- Carries one motor of a small racing quadcopter and acts as its landing spring. 12,000 a year, for all four corners, left and right.
- Datum: aircraft centre, x outward, y fore or aft. Motor axis at (100.5, 90).
- Motor: four M3 threads in a cross at 45 degrees to the arm, one pair 16 mm apart, the other 19 mm. The shaft end needs a 7 mm opening.
- A foot below has a guard of 15.1 mm inner radius, starting 2.5 mm outboard of the motor axis. The arm's end must fit inside.
- Body bolts, M3: (23.5, 66), (30, 52) and (8, 31), under a flat deck.
- Keep clear of an 18 mm grommet at (0, 46), a 38 mm square at the centre, and the opposite arm beyond x = 0.
- A sleeved controller, 30 x 19 mm, is tied on top.
- Loads: 4.4 N thrust; 50 N upward at the motor on landing, with less than 4.8 mm of movement.
- Outdoors.

Landing governs. A strip 20 mm wide and 3 mm thick in aluminium, 80 mm long, bends 80³ / (3 x 71,700 x 45) = 0.053 mm per N, or 2.6 mm at 50 N. That leaves about 2 mm for give in the root. I choose 7075-T6 for its yield strength of about 500 MPa; across the two outer bolts the stress is near 105 MPa.

At 12,000 a year I stamp it. The arm is flat, so turned over it fits the other side, and one die does all. Turning it over swaps the motor's 16 and 19 mm pairs, so the four holes are short radial slots that take either.

The shank widens from 15 mm near the motor to 25 mm at the body, following the bending moment and giving the controller a seat. The end steps in to a 14.9 mm radius inside the guard. The root is hollowed round the grommet and stops about 2.4 mm short of the centreline. It is tumbled and anodised black.

The part in FreeCAD (millimetres):

```python
"""Arm. Drawn as the rear left arm; turned over, it serves the other hand."""

import math

import FreeCAD as App
import Part
from FreeCAD import Vector

MOTOR_X, MOTOR_Y = 100.5, 90
ARM_ANGLE = 27  # sweep of the arms from the x axis
ARM_T = 3
M3_HOLE = 3.2
ARM_END_R, ARM_NOSE_R, ARM_SHOULDER_U = 18.2, 14.9, 2.2
ARM_NECK, ARM_BUTT = (-20, 7.5), (-72, 12.5)  # u, outward along the arm from the motor axis; half width
ARM_ROOT = [(23, 72, 5), (17, 69, 4), (17, 50, 10), (1, 31, 4), (9, 23, 4), (33, 41, 10)]  # x, y, corner radius
ARM_BOLTS = [(23.5, 66), (30, 52)]
SHAFT_HOLE = 7
BAR_HOLE_X = 8
FOOT_Y = 31  # with BAR_HOLE_X, the place of the innermost body bolt
CAGE_BOLT = (BAR_HOLE_X, FOOT_Y)  # from below, through the arm's root and the deck
MOTOR_CROSS = (16, 19)


def at(frame, x=0, y=0, z=0):
    return frame.multVec(Vector(x, y, z))


def plate(wire):
    return Part.Face(wire).extrude(Vector(0, 0, ARM_T))


def upright_edges(solid):
    return [e for e in solid.Edges if e.BoundBox.ZLength > ARM_T / 2]


def round_corner(solid, x, y, radius):
    """Fillet the upright edge nearest to x, y."""
    corner = Vector(x, y, ARM_T / 2)
    nearest = min(upright_edges(solid), key=lambda e: e.CenterOfMass.distanceToPoint(corner))
    return solid.makeFillet(radius, [nearest])


def outline(corners):
    """A plate through corners (x, y, radius), given anticlockwise."""
    points = [Vector(x, y, 0) for x, y, radius in corners]
    solid = plate(Part.makePolygon(points + points[:1]))
    for x, y, radius in corners:
        if radius:
            solid = round_corner(solid, x, y, radius)
    return solid


def arm_half_width(u):
    (u0, v0), (u1, v1) = ARM_NECK, ARM_BUTT
    return v0 + (v1 - v0) * (u - u0) / (u1 - u0)


end = App.Placement(Vector(MOTOR_X, MOTOR_Y, 0), App.Rotation(Vector(0, 0, 1), ARM_ANGLE))
edge = lambda u, side, radius: (*tuple(at(end, u, side * arm_half_width(u)))[:2], radius)
shank = outline([edge(0, 1, 0), edge(ARM_BUTT[0], 1, 0), *ARM_ROOT, edge(ARM_BUTT[0], -1, 0), edge(0, -1, 0)])

u = ARM_SHOULDER_U
v_end = math.sqrt(ARM_END_R**2 - u**2)
v_nose = math.sqrt(ARM_NOSE_R**2 - u**2)
seat = plate(Part.Wire([
    Part.Arc(Vector(u, v_end, 0), Vector(-ARM_END_R, 0, 0), Vector(u, -v_end, 0)).toShape(),
    Part.LineSegment(Vector(u, -v_end, 0), Vector(u, -v_nose, 0)).toShape(),
    Part.Arc(Vector(u, -v_nose, 0), Vector(ARM_NOSE_R, 0, 0), Vector(u, v_nose, 0)).toShape(),  # lies within the foot's guard
    Part.LineSegment(Vector(u, v_nose, 0), Vector(u, v_end, 0)).toShape(),
]))
seat = seat.makeFillet(1.3, upright_edges(seat))

arm = shank.fuse(seat.transformed(end.toMatrix())).removeSplitter()
for side in (1, -1):
    neck = at(end, -ARM_END_R, side * ARM_NECK[1])
    arm = round_corner(arm, neck.x, neck.y, 8)

r = M3_HOLE / 2
u0, u1 = MOTOR_CROSS[0] / 2, MOTOR_CROSS[1] / 2
slot = plate(Part.Wire([
    Part.LineSegment(Vector(u0, -r, 0), Vector(u1, -r, 0)).toShape(),
    Part.Arc(Vector(u1, -r, 0), Vector(u1 + r, 0, 0), Vector(u1, r, 0)).toShape(),
    Part.LineSegment(Vector(u1, r, 0), Vector(u0, r, 0)).toShape(),
    Part.Arc(Vector(u0, r, 0), Vector(u0 - r, 0, 0), Vector(u0, -r, 0)).toShape(),
]))
holes = [Part.makeCylinder(SHAFT_HOLE / 2, ARM_T, at(end))]
for angle in (45, 135, 225, 315):
    turn = App.Placement(Vector(0, 0, 0), App.Rotation(Vector(0, 0, 1), angle))
    holes.append(slot.transformed((end * turn).toMatrix()))
for x, y in [*ARM_BOLTS, CAGE_BOLT]:
    holes.append(Part.makeCylinder(M3_HOLE / 2, ARM_T, Vector(x, y, 0)))
arm = arm.cut(holes)

result = arm
Part.show(result)
```
